A satellite module needs a seat behind the tail of a small FPV aircraft that cruises about 30° nose down. The module should face the sky then.

It hangs on two round posts, 4 mm across, at x = 24.5 and y = ±10.7 from the frame's centre, tail toward +x. They stand on a plate 2.5 mm thick that ends at x = 28.8 between its two rear arms, and another holder needs the posts from 8.5 mm above that plate. The arms are 5 mm wide and run out from the frame's centre at 30° to either side of the tail; your part must pass between them. The module is 18 mm square and 6 high, with a 16.4 mm square can 2 mm high underneath, and weighs 5 g. It sits on foam tape, 0.7 mm when squeezed. Its socket, 6 mm wide, sticks out 3.9 mm at the front, low down, and the plug enters from there. Two straps with 2 mm thread-forming screws, spaced 22.6 mm across and 8.2 mm along, will hold it down; the screws reach 4.4 mm into your part. Annual need: 150.

Sloping the tray 30° down toward the tail brings the module level in cruise. Its floor starts at x = 30.6, clear of the plate, and two arms 3 mm thick carry it from the posts.

PA12 printed with the sleeves upright keeps them round. Each is 8.5 mm high, slit 0.8 mm because nylon doesn't stretch, and grips by two 3.9 mm rings in a 4.4 bore. The slits face each other. Printing can leave a ring 0.2 mm too wide, which is loose on a 4 mm post, so every ring is gauged and must measure 3.75 to 3.96 mm before the cradle is fitted.

The pocket is 18.6 mm wide, leaving 0.3 mm round the module over a 1.2 mm floor. Its side walls are 4.1 mm thick, enough for 1.7 mm pilot holes 5.4 deep. The front is open for the socket. There a low lip stops the module's can from sliding forward, with an 8 mm gap in the middle that lets the socket through.

CAD program (FreeCAD, mm):

```python
"""GPS cradle."""

import math
import FreeCAD as App
import Part
from FreeCAD import Vector

POST_X = 24.5
REAR_POST_Y = 10.7
REAR_POSTS = [(POST_X, -REAR_POST_Y), (POST_X, REAR_POST_Y)]
SLEEVE_D, LEAD_IN = 6.5, 0.3
SLEEVE_BORE, SLEEVE_GRIP, GRIP_LAND, GRIP_INSET = 4.4, 3.9, 1.0, 1.2
SLIT_W = 0.8  # nylon doesn't stretch as polyurethane does, so each sleeve is slit and springs open
CRADLE_H, TRAY_X, TRAY_DROP, TRAY_SLOPE = 8.5, 33.4, 2.9, 30
TRAY_TO, TRAY_W, TRAY_H, TRAY_FLOOR, TRAY_WALL = 17.2, 26.8, 7.2, 1.2, 1.3
CRADLE_ARM_T, CRADLE_ARM_H, CRADLE_ARM_L = 3.0, 7.0, 7.0
LIP_FROM, LIP_TO, LIP_H, LIP_GAP = -3.2, -1.9, 3.6, 8.0  # the lip in front of the module
GPS_W = 18.0
GPS_PLAY = 0.3
STRAP_XS = (1.8, 10.0)
STRAP_SCREW_Y = 11.3
STRAP_PILOT_D = 1.7
STRAP_PILOT_L = 5.4


def ringed_bore(d, grip, start, end, rings):
    """A bore that narrows to a gripping ring at each of the heights; the rings' flanks are their lead-ins."""
    land, foot = GRIP_LAND / 2, (GRIP_LAND + d - grip) / 2
    wall = [point for z in rings for point in ((d / 2, z - foot), (grip / 2, z - land), (grip / 2, z + land), (d / 2, z + foot))]
    points = [(0, start), (d / 2, start), *wall, (d / 2, end), (0, end), (0, start)]
    profile = Part.Face(Part.makePolygon([Vector(r, 0, z) for r, z in points]))
    return profile.revolve(Vector(0, 0, 0), Vector(0, 0, 1), 360)


def sleeve_bore(height):
    """With its slit toward +x."""
    rings = ringed_bore(SLEEVE_BORE, SLEEVE_GRIP, 0, height, (GRIP_INSET, height - GRIP_INSET))
    slit = Part.makeBox(SLEEVE_D / 2 + LEAD_IN, SLIT_W, height, Vector(0, -SLIT_W / 2, 0))
    return rings.fuse(slit).removeSplitter()


TRAY = App.Placement(Vector(TRAY_X, 0, -TRAY_DROP), App.Rotation(Vector(0, 1, 0), TRAY_SLOPE))
GPS_X = TRAY_TO - TRAY_WALL - GPS_PLAY - GPS_W / 2
STRAP_SCREWS = [(x, side * STRAP_SCREW_Y) for x in STRAP_XS for side in (1, -1)]


def on_tray(x, z):
    point = TRAY.multVec(Vector(x, 0, z))
    return point.x, point.z


def tray_box(length, width, height, x, y, z):
    """A box in the tray's frame, from its low corner."""
    return Part.makeBox(length, width, height, Vector(x, y, z)).transformed(TRAY.toMatrix())


bore = sleeve_bore(CRADLE_H)
cradle = tray_box(TRAY_TO, TRAY_W, TRAY_H, 0, -TRAY_W / 2, 0)

arms = []
for x, y in REAR_POSTS:
    points = [(x, 0), (x + CRADLE_ARM_L - 2, 0), on_tray(0, 0), on_tray(1, TRAY_H), on_tray(0, TRAY_H), (x + CRADLE_ARM_L, CRADLE_ARM_H), (x, CRADLE_ARM_H), (x, 0)]
    profile = Part.Face(Part.makePolygon([Vector(px, y - CRADLE_ARM_T / 2, pz) for px, pz in points]))
    arms.append(profile.extrude(Vector(0, CRADLE_ARM_T, 0)))
cradle = cradle.multiFuse(arms).removeSplitter()

pocket_w = GPS_W + 2 * GPS_PLAY
cradle = cradle.cut(tray_box(pocket_w, pocket_w, TRAY_H, GPS_X - pocket_w / 2, -pocket_w / 2, TRAY_FLOOR))

lip_y = REAR_POST_Y - 0.5
lip = [tray_box(-LIP_FROM, 2 * lip_y, TRAY_FLOOR, LIP_FROM, -lip_y, 0)]
for y in (LIP_GAP / 2, -lip_y):
    lip.append(tray_box(LIP_TO - LIP_FROM, lip_y - LIP_GAP / 2, LIP_H, LIP_FROM, y, 0))
cradle = cradle.multiFuse(lip).removeSplitter()

# the slits face each other
posts = [App.Placement(Vector(x, y, 0), App.Rotation(Vector(0, 0, 1), math.copysign(90, -y))) for x, y in REAR_POSTS]
sleeve = Part.makeCylinder(SLEEVE_D / 2, CRADLE_H)
cradle = cradle.multiFuse([sleeve.transformed(post.toMatrix()) for post in posts]).removeSplitter()
for post in posts:
    cradle = cradle.cut(bore.transformed(post.toMatrix()))

for x, y in STRAP_SCREWS:
    pilot = Part.makeCylinder(STRAP_PILOT_D / 2, STRAP_PILOT_L, Vector(x, y, TRAY_H - STRAP_PILOT_L))
    cradle = cradle.cut(pilot.transformed(TRAY.toMatrix()))

result = cradle.removeSplitter()
Part.show(result)
```
